The white left flank of a delivery robot stands in sun and rain, should show no screws, and carries a camera that looks sideways. From a datum on the ground in the robot's middle (y rearward, z up), it fills the opening between front, rear and lower shells: z = 470.5 at the top, from y = −181 to 190; about z = 233 at the bottom, from y = −225 to 205, dipping to 209 between y = −93 and 73. The body's skin lies 172 mm out at z = 340 and 164 mm at z = 500; the frame's edge lies 146 mm out, with holes for 4.2 mm screws at y = −152 (z = 270, 334, 398) and y = 142 (z = 270, 355). The camera's 14 mm barrel and its 45 × 51 mm hood, with screws 22 mm apart, centre on y = −129, z = 434. Behind the panel, the gutter of the top rim, which is lowered in later, reaches 162 mm out from z = 456.5 upward. Yearly need: 250.

White plastic that stays outdoors calls for ASA, which keeps its colour in sunlight without paint. I mould it with 2.5 mm walls, pulled straight out sideways.

To keep the outside free of screws, five bosses reach inward from the skin to the frame, 21 to 25 mm long, and the screws come from inside. The bosses are 7.6 mm across at the tip with a 3.4 mm hole for thread-forming screws. The holes stop 3 mm below the outer surface.

The skin slopes where the camera sits. A flat seat, 164.5 mm out and about 3 mm deep, squares the hood to the side and hides its edge. In it are a 15 mm hole for the barrel and two small holes, through which the camera's screws reach the hood from behind. With the full 2.5 mm wall, the seat's back would lie 162 mm out up to z = 462 and clear the gutter by 0.1 mm at most, which mouldings of this size can't hold. So the back is cut away by 0.7 mm above z = 454; that leaves a 1.8 mm wall and a gap of 0.7 mm, and the camera sits lower.

The edges follow the opening's outline; the neighbouring shells stand back from it by the 0.5 mm seam.

CAD program (CadQuery, mm):

```python
"""Left panel."""

import math
import cadquery as cq

WALL = 2.5  # moulded shells
DRAFT = math.tan(math.radians(1.5))
GAP = 0.5  # seams between shells
CLEAR = {2.2: 2.6, 2.9: 3.4, 3: 3.4, 4: 4.5, 4.2: 4.8, 5: 5.5}  # clearance holes by screw size
PILOT = {2.2: 1.7, 2.9: 2.3, 4.2: 3.3}  # holes for thread-forming screws
HULL = [(180, 175, -274, 244, 124, 82), (340, 172, -263, 240, 112, 76), (500, 164, -240, 228, 98, 69)]
BOW = 1000  # radius of the front and the back in plan
SEAM_Z = 471
PANEL = [(-181, SEAM_Z - GAP, 8), (-225, 232, 26), (-114, 232, 5), (-93, 209, 5), (73, 209, 5), (99, 234, 5), (205, 234, 22), (190, SEAM_Z - GAP, 8)]
EYE, EYE_SCREWS = (45, 51), [(-11, 0), (11, 0)]  # hoods of the side and rear cameras
SIDE_EYE = (164.5, -129, 434)
GUTTER_STEP = (454, 0.7)  # from this height up, the back of the camera's seat is cut away so deep, to clear the top rim's gutter
FRAME_FRONT = -174
FRAME_REAR = 164
FRAME_X = 146
PANEL_SCREWS = [(FRAME_FRONT + 22, z) for z in (270, 334, 398)] + [(FRAME_REAR - 22, z) for z in (270, 355)]


def plan(z, half, front, rear, r_front, r_rear, inset=0):
    """The body's outline from above: straight sides, bowed ends, round corners."""
    half, bow, ends = half - inset, BOW - inset, []
    for s, end, r in ((1, front + inset, r_front - inset), (-1, rear - inset, r_rear - inset)):
        start = math.asin((half - r) / (bow - r))
        centre = end + s * (r + (bow - r) * (1 - math.cos(start)))
        arc = [(s * (half - r + r * math.sin(t)), centre - s * r * math.cos(t)) for t in (start, start / 2 + math.pi / 4, math.pi / 2)]
        back = [(-x, y) for x, y in arc[::-1]]
        ends.append([*back, (0, end), *arc])
    f, b = ends
    return (
        cq.Workplane("XY", origin=(0, 0, z))
        .moveTo(*f[0])
        .threePointArc(f[1], f[2])
        .threePointArc(f[3], f[4])
        .threePointArc(f[5], f[6])
        .lineTo(*b[0])
        .threePointArc(b[1], b[2])
        .threePointArc(b[3], b[4])
        .threePointArc(b[5], b[6])
        .close()
        .val()
    )


def hull(depth=0):
    return cq.Workplane(obj=cq.Solid.makeLoft([plan(*row, depth) for row in HULL]))


def eye_outline(grow):
    return cq.Sketch().rect(EYE[0] + 2 * grow, EYE[1] + 2 * grow).vertices().fillet(6 + grow)


def side_form(depth):
    """The hull with the drafted seat of the side camera."""
    x, y, z = SIDE_EYE
    length = 180 - (x - depth)
    grow = depth + 0.4
    seat = (
        cq.Workplane("YZ", origin=(x - depth, y, z))
        .placeSketch(
            eye_outline(grow),
            eye_outline(grow + DRAFT * length).moved(cq.Location(cq.Vector(0, 0, length))),
        )
        .loft(ruled=True)
    )
    return hull(depth).cut(seat)


def rods(spots, d, start, end, taper):
    """Round bosses or holes along x, d across at the start; taper narrows them a side for each mm of the way."""
    length = end - start
    cone = cq.Solid.makeCone(d / 2, d / 2 - taper * length, length)
    return (
        cq.Workplane("YZ", origin=(start, 0, 0))
        .pushPoints(spots)
        .eachpoint(lambda loc: cone.moved(loc), useLocalCoordinates=True)
    )


def side_panel():
    x, y, z = SIDE_EYE

    border = (
        cq.Workplane("YZ", origin=(120, 0, 0))
        .polyline([(u, v) for u, v, _ in PANEL])
        .close()
        .extrude(80)
    )
    for u, v, r in PANEL:
        border = border.edges(cq.selectors.NearestToPointSelector((160, u, v))).fillet(r)

    panel = side_form(0).cut(side_form(WALL)).intersect(border)

    gutter = cq.Workplane("XY").box(
        1 + GUTTER_STEP[1], 52, z + 29 - GUTTER_STEP[0], centered=False
    ).translate((x - WALL - 1, y - 26, GUTTER_STEP[0]))
    panel = panel.cut(gutter)

    bosses = rods(PANEL_SCREWS, 7.6, FRAME_X, 180, -DRAFT / 2).intersect(hull(1))
    holes = rods(PANEL_SCREWS, PILOT[4.2] + 0.1, FRAME_X, 180, DRAFT / 2.5).intersect(hull(WALL + 0.5))
    panel = panel.union(bosses).cut(holes)

    eye = cq.Workplane("YZ", origin=(x - 4, y, z))
    lens = eye.circle(15 / 2).extrude(5)
    screws = cq.Workplane("YZ", origin=(x - 4, y, z)).pushPoints(EYE_SCREWS).circle(CLEAR[2.2] / 2).extrude(5)
    return panel.cut(lens).cut(screws)


result = side_panel()
```
